The drive unit of a solar toy car is an open clear box, and this part closes it. Datum: middle of the box's rim, x to the nose, y to the left, z up.
- The rim is 60 x 30 mm with 3 mm corners and a 1.5 mm wall.
- Six slots pierce the wall, 4.4 mm wide and 1.85 mm high, upper edges at z -6.35: at x ±11 in both long walls and midway in both short ones. From the rim down to each slot the inner face is recessed 0.5 mm, 4.8 mm wide.
- It carries a solar panel, 54 x 24 x 1.2 mm, centred and facing up into full light.
- Two items must not jump out in a 0.8 m parcel drop: the motor's rear boss (top at z -11.5, x -2.5, y 12 to 13.2) and a gear pin (top at z -13.5, x 7, reaching y -13.2).
- A hand presses down with 30 N. It stands in sun at 50 °C.
- 50,000 a year.

The panel needs a clear window and the wall slots invite snap hooks, so the material must be both clear and tough. Polycarbonate is; acrylic is too brittle for hooks. It is injection moulded between polished plates.

The window is 1.2 mm thick. The panel is glued up against it in a 55 x 25 mm pocket and backs it under the hand; whether the cells survive 30 N is to be tested. A lip 0.8 mm deep centres the cover in the rim.

Six hooks, 4 mm wide and about 1 mm thick, reach down to the slots. Each bends about 0.4 mm over 6 mm on the way in, a strain of 1.5 x 1 x 0.4 / 6² = 1.7%, which polycarbonate takes. Four mould slides free their barbs.

Two blades, 3.6 mm wide, run down beside the panel and end 0.1 mm above the motor's boss and the gear pin. They touch only when something tries to lift. Between them the pocket is only 24.1 mm across, so the panel must be ordered no wider than 24 mm.

CAD program (build123d, mm):

```python
"""Cover. The origin lies 2 mm behind and 4.5 mm below the middle of the box's rim."""

from build123d import *

PITCH = 10
DRAFT = 0.55
PACK_BACK, PACK_FRONT, PACK_W = -28, 32, 30
PACK_RIM = 4.5
PACK_TOP = 7.5
PACK_WALL, PACK_CORNER = 1.5, 3
SIDE_STUDS = (-2 * PITCH, 0, 2 * PITCH)
SHAFT_Z = -PITCH  # level of the motor's shaft and the gear pin
KEEPER_T, KEEPER_W, KEEPER_PLAY = 1.35, 3.6, 0.1  # two keepers hold the motor and the gear pin down
HOOK_W, HOOK_T, HOOK_BARB, HOOK_CATCH, HOOK_TIP = 4, 1, 0.45, -2, -3.5
HOOK_RECESS = 0.5
HOOK_SPACING = 22
LIP_T, LIP_H, WINDOW_T, COVER_EDGE = 1, 0.8, 1.2, 1.5
PANEL_W = 24
MODULE, PINION_TEETH, COMPOUND_TEETH, OUTPUT_TEETH = 0.5, 8, 30, 36
OUTPUT_X = SIDE_STUDS[-1]
COMPOUND_X = OUTPUT_X - MODULE * (PINION_TEETH + OUTPUT_TEETH) / 2
MOTOR_X = COMPOUND_X - MODULE * (PINION_TEETH + COMPOUND_TEETH) / 2
SHAFT_D = 2
MOTOR_BOSS_D = 6
PACK_MID, PACK_L = (PACK_BACK + PACK_FRONT) / 2, PACK_FRONT - PACK_BACK
HOOKS = [  # on the outside of the wall, x outward
    *[Location((PACK_MID + x, side * PACK_W / 2, 0), side * 90) for x in (-HOOK_SPACING / 2, HOOK_SPACING / 2) for side in (-1, 1)],
    Location((PACK_FRONT, 0, 0), 0),
    Location((PACK_BACK, 0, 0), 180),
]


def pack_plan(inset):
    with BuildSketch() as plan:
        with Locations((PACK_MID, 0)):
            RectangleRounded(PACK_L - 2 * inset, PACK_W - 2 * inset, max(PACK_CORNER - inset, 0.5))
    return plan.sketch


HOOK_FACE = HOOK_RECESS - PACK_WALL - 0.1  # outer face of a hook's arm, from the outside of the wall
PANEL_TOP = PACK_TOP - WINDOW_T


def hook():
    """A tapered arm with an outward barb and a 22 degree lead-in."""
    with BuildPart() as arm:
        with BuildSketch(Plane.XZ):
            Polygon((HOOK_FACE - HOOK_T - 0.1, PACK_RIM), (HOOK_FACE - HOOK_T + 0.1, HOOK_TIP), (HOOK_FACE, HOOK_TIP), (HOOK_FACE + HOOK_BARB, HOOK_CATCH - 0.4),
                    (HOOK_FACE + HOOK_BARB, HOOK_CATCH), (HOOK_FACE, HOOK_CATCH), (HOOK_FACE, PACK_RIM), align=None)
        extrude(amount=HOOK_W / 2, both=True)
    return arm.part


def keeper(x, side, foot):
    """A drafted blade from the cover's window down along a side wall, ending just over foot."""
    height = PANEL_TOP - foot - KEEPER_PLAY
    with BuildPart() as blade:
        with BuildSketch(Plane(origin=(x, side * (PANEL_W / 2 + 0.05 + KEEPER_T / 2), PANEL_TOP), x_dir=(1, 0, 0), z_dir=(0, 0, -1))):
            Rectangle(KEEPER_W, KEEPER_T)
        extrude(amount=height, taper=DRAFT)
    return blade.part


with BuildPart() as cover:
    with BuildSketch(Plane.XY.offset(PACK_RIM)):
        add(pack_plan(0))
    extrude(amount=PACK_TOP - PACK_RIM, taper=1)
    fillet(cover.faces().sort_by(Axis.Z)[-1].edges(), COVER_EDGE)
    with BuildSketch(Plane.XY.offset(PACK_RIM)):
        add(pack_plan(PACK_WALL + 0.1))
    extrude(amount=-LIP_H)
    with BuildSketch(Plane.XY.offset(PACK_RIM - LIP_H)):
        add(pack_plan(PACK_WALL + LIP_T))
    extrude(amount=PANEL_TOP - PACK_RIM + LIP_H, taper=1, mode=Mode.SUBTRACT)
    with Locations(*HOOKS):
        add(hook())
    add(keeper(MOTOR_X, 1, SHAFT_Z + MOTOR_BOSS_D / 2))  # over the motor's back boss
    add(keeper(COMPOUND_X + SHAFT_D / 2 - KEEPER_W / 2, -1, SHAFT_Z + SHAFT_D / 2))  # over the gear pin's end, clear of the hook

result = cover.part
```
